Torque leaves a pool robot's sealed motor box on a steel shaft and has to reach two gears, one ahead and one behind, without side load on the shaft's seals. With z measured outward from the robot's middle, the shaft has a 10 mm tip from z 79 to 86 and a 3 × 16 mm cross pin at z 82.5, runs in a plain bush at z 62 to 66, next to its seals, and may stand 0.4 mm off centre; the part turns in 17.3 mm bores at z 100 to 103.7 and 116.6 to 119.1, after a 19 mm hole in the chassis. The gears have 17 teeth of module 2 and 20°, lie 35 mm from the axis and are 12 mm wide from z 104; it runs wet at 110 rpm and 1.5 N m, 3 N m in a jam, and 40,000 are made a year.

A centre distance of 35 mm with 17-tooth gears of module 2 asks for 18 teeth. Acetal runs wet in plastic bores without grease, and injection moulding gives teeth, hub and coupling in one shot.

The hub is about 17 mm thick and turns in both bores, so the pinion has its own bearings. Its bore of 11.3 mm leaves 0.65 mm on each side of the tip, and its notch of 3.8 mm leaves 0.4 mm on each side of the pin. The bore narrows to 11.22 mm at the tip's end, where it leaves 0.61 mm. The gears push between the hub's two bores, so their side load shifts it squarely, by 0.15 mm. With a shaft that stands 0.4 mm off centre, that takes up 0.55 mm, so the tip stays clear, and the gears' side load does not reach the shaft through it. A bore of 10.8 mm would leave only 0.36 mm there, and the tip could touch from about 0.2 mm off centre even with the hub square. A hub that tilts can still touch the tip: with 0.2 mm of play at z 100 and 0.17 mm on the other side at z 119.1, it moves 0.2 + 14 × 0.37 / 19.1 = 0.47 mm at the tip's end, which leaves 0.14 mm for the shaft. The wider bore still leaves flanks of 2.35 mm for the pin. The notch opens with a 1.5 mm lead-in, because the pin is met blind in assembly.

In a jam, if both pin ends share the load, each presses with 3 / (2 × 0.0068) = 221 N on the 2.35 mm of flat flank that the bore leaves. The round pin will bed into the acetal there, so the notch's wear is to be tested. When the shaft stands off centre across the pin, one end bears first and can take the whole load, 3 / 0.0068 = 441 N, until the hub has swung over in its bores. That push goes sideways into the shaft, and its bush has to keep it off the seals. The test is therefore run with the shaft 0.4 mm off centre, and takes in the seals and any rubbing of the tip. Ring grooves from both faces leave a 2.5 mm web, so the thick gear body does not sink.

The part in CadQuery (millimetres):

```python
"""Input pinion."""

import math
import cadquery as cq

WALL = 2.5  # of the web, and of the cover that has the outer bore
DRAFT = 1  # degrees
FIT_DRAFT = 0.6  # on the teeth
SLOPE, FIT_SLOPE = math.tan(math.radians(DRAFT)), math.tan(math.radians(FIT_DRAFT))
PLAY = 0.3
MODULE, PRESSURE_ANGLE, BACKLASH = 2, 20, 0.3
PINION_TEETH = 18
GEAR_WIDTH, PINION_HUB_D = 12, 17
TRACK_Y = 104
GEAR_COVER_Y = TRACK_Y + GEAR_WIDTH + 2 * PLAY
SHAFT_TIP_D = 10
SHAFT_SHOULDER = 79
SHAFT_END = 86
CROSS_PIN_Y, CROSS_PIN = 82.5, (3, 16)  # ISO 8752
TIP_PLAY, PIN_PLAY, NOTCH_LEAD_IN = 1.3, 0.8, 1.5  # tip and pin float in the pinion; the tip stays clear with the shaft 0.4 off centre, if the hub is square in its bores


def turned(*profile):
    """A solid of revolution about Z, from (radius, z) corners."""
    return cq.Workplane("XZ").polyline(profile).close().revolve(360, (0, 0, 0), (0, 1, 0))


def gear_outline(teeth, thinner, shorter, z):
    """Involute teeth at height z, the first on X; the flanks stand back by thinner, tips and roots by shorter."""
    pitch = MODULE * teeth / 2
    base, root = pitch * math.cos(math.radians(PRESSURE_ANGLE)), pitch - 1.25 * MODULE - shorter
    tip = pitch + MODULE - shorter

    def involute(radius):
        angle = math.acos(min(base / radius, 1))
        return math.tan(angle) - angle

    def flank(radius, tooth, side):
        half = (math.pi * MODULE / 4 - BACKLASH / 4) / pitch + involute(pitch) - involute(radius) - thinner / radius
        angle = math.tau * tooth / teeth + side * half
        return radius * math.cos(angle), radius * math.sin(angle)

    outline = cq.Workplane("XY", origin=(0, 0, z)).moveTo(*flank(root, 0, -1))
    for k in range(teeth):
        if k > 0:
            outline = outline.lineTo(*flank(root, k, -1))
        outline = (
            outline.lineTo(*flank(base, k, -1))
            .threePointArc(flank(pitch, k, -1), flank(tip, k, -1))
            .lineTo(*flank(tip, k, 1))
            .threePointArc(flank(pitch, k, 1), flank(base, k, 1))
            .lineTo(*flank(root, k, 1))
        )
    return outline.close().val()


def toothed(teeth, start, end):
    """A drafted gear body, full size at end."""
    draft = FIT_SLOPE * abs(end - start)
    outlines = [gear_outline(teeth, draft, draft, start), gear_outline(teeth, 0, 0, end)]
    return cq.Workplane(obj=cq.Solid.makeLoft(outlines, True))


def dish(inner, outer, start, end):
    """A drafted ring groove between two radii, from a face down to the web."""
    draft = 2 * SLOPE * abs(end - start)
    return turned((inner, start), (outer, start), (outer - draft, end), (inner + draft, end))


start, end, rim = TRACK_Y, TRACK_Y + GEAR_WIDTH, MODULE * (PINION_TEETH / 2 - 2.5)
middle, hub, nose, tail = (start + end) / 2, PINION_HUB_D / 2, SHAFT_SHOULDER + 0.8, GEAR_COVER_Y + WALL
bore, half = (SHAFT_TIP_D + TIP_PLAY) / 2, (CROSS_PIN[0] + PIN_PLAY) / 2

flank = [(half + NOTCH_LEAD_IN, nose), (half, nose + NOTCH_LEAD_IN), (half - 0.06, CROSS_PIN_Y + 2.5)]
notch = (
    cq.Workplane("XZ")
    .polyline([*flank, *[(-x, z) for x, z in flank[::-1]]])
    .close()
    .extrude(hub + 1, both=True)
)

result = (
    toothed(PINION_TEETH, start, end)
    .cut(dish(hub + 0.6, rim, start, middle - WALL / 2))
    .cut(dish(hub + 0.6, rim, end, middle + WALL / 2))
    .union(turned((0, nose), (hub - 0.8, nose), (hub - 0.3, nose + 0.5), (hub + 0.08, middle), (hub - 0.02, tail), (0, tail)))
    .cut(turned((0, nose), (bore + 0.6, nose), (bore + 0.05, nose + 0.6), (bore - 0.04, SHAFT_END), (bore + 0.6, tail), (0, tail)))
    .cut(notch)  # notch for the cross pin
)
```
